A band of light round the front of a delivery robot's head shows its state to people ahead and at both sides. This part covers the LEDs.

Heights are from the top of the head's base rim; y runs from the robot's centre, front negative.
- Outline to match: 490 wide, front at y −270, corners 45.
- The head's cover has a notch 12.2 high, running round the front and back along both sides to y −204.5. Its walls have the outline's size at the rim and lean in 1.5° from there up.
- The rim below carries this part and has the same outline.
- LEDs: on a strip with 30 a metre that runs round the front and both corners to y −205; along the front they are 33 apart, with their faces at y −263.5.
- No load but wiping and the odd knock.
- 200 a year, with no budget for a mould.

It must scatter light, so I choose opal acrylic, 3 mm thick. A strip is laser-cut and bent hot over a simple form, which does away with a mould at 200 a year.

The strip is 12 high and stands on the rim, with 0.2 left under the cover. Its outer corners are 45, flush with the rim; as the cover leans in, the strip's upper edge stands 0.3 proud of it. Behind each corner 20 mm runs straight back to y −205, so the light is seen from the side as well. At each end 0.5 is left to the notch. The strip is bonded to the rim, so no screw casts a shadow.

The inner face is at y −267, only 3.5 mm before the LEDs. With 33 mm between them they will show as brighter spots; a prototype must show whether that is acceptable.

The model, in FreeCAD:

```python
"""Diffuser."""

import math

import FreeCAD as App
import Part
from FreeCAD import Vector

WIDTH, CORNER = 490, 45
DEPTH = 540
SIDE_X, END_Y = WIDTH / 2, DEPTH / 2
BAND_H = 12
BAND_T = 3
BAND_END_Y = -205


def band_side(inset):
    """The edges of one side of the band, inset from its outside."""
    x, y, r = SIDE_X - inset, -END_Y + inset, CORNER - inset
    m = r * (1 - math.sqrt(0.5))
    return [
        Part.LineSegment(Vector(-x, BAND_END_Y, 0), Vector(-x, y + r, 0)).toShape(),
        Part.Arc(Vector(-x, y + r, 0), Vector(-x + m, y + m, 0), Vector(-x + r, y, 0)).toShape(),
        Part.LineSegment(Vector(-x + r, y, 0), Vector(x - r, y, 0)).toShape(),
        Part.Arc(Vector(x - r, y, 0), Vector(x - m, y + m, 0), Vector(x, y + r, 0)).toShape(),
        Part.LineSegment(Vector(x, y + r, 0), Vector(x, BAND_END_Y, 0)).toShape(),
    ]


def make_diffuser():
    left_end, right_end = [
        Part.LineSegment(Vector(x, BAND_END_Y, 0), Vector(x + BAND_T, BAND_END_Y, 0)).toShape()
        for x in (-SIDE_X, SIDE_X - BAND_T)
    ]
    profile = Part.Wire(band_side(0) + [right_end] + band_side(BAND_T)[::-1] + [left_end])
    return Part.Face(profile).extrude(Vector(0, 0, BAND_H))


result = make_diffuser()
Part.show(result)
```
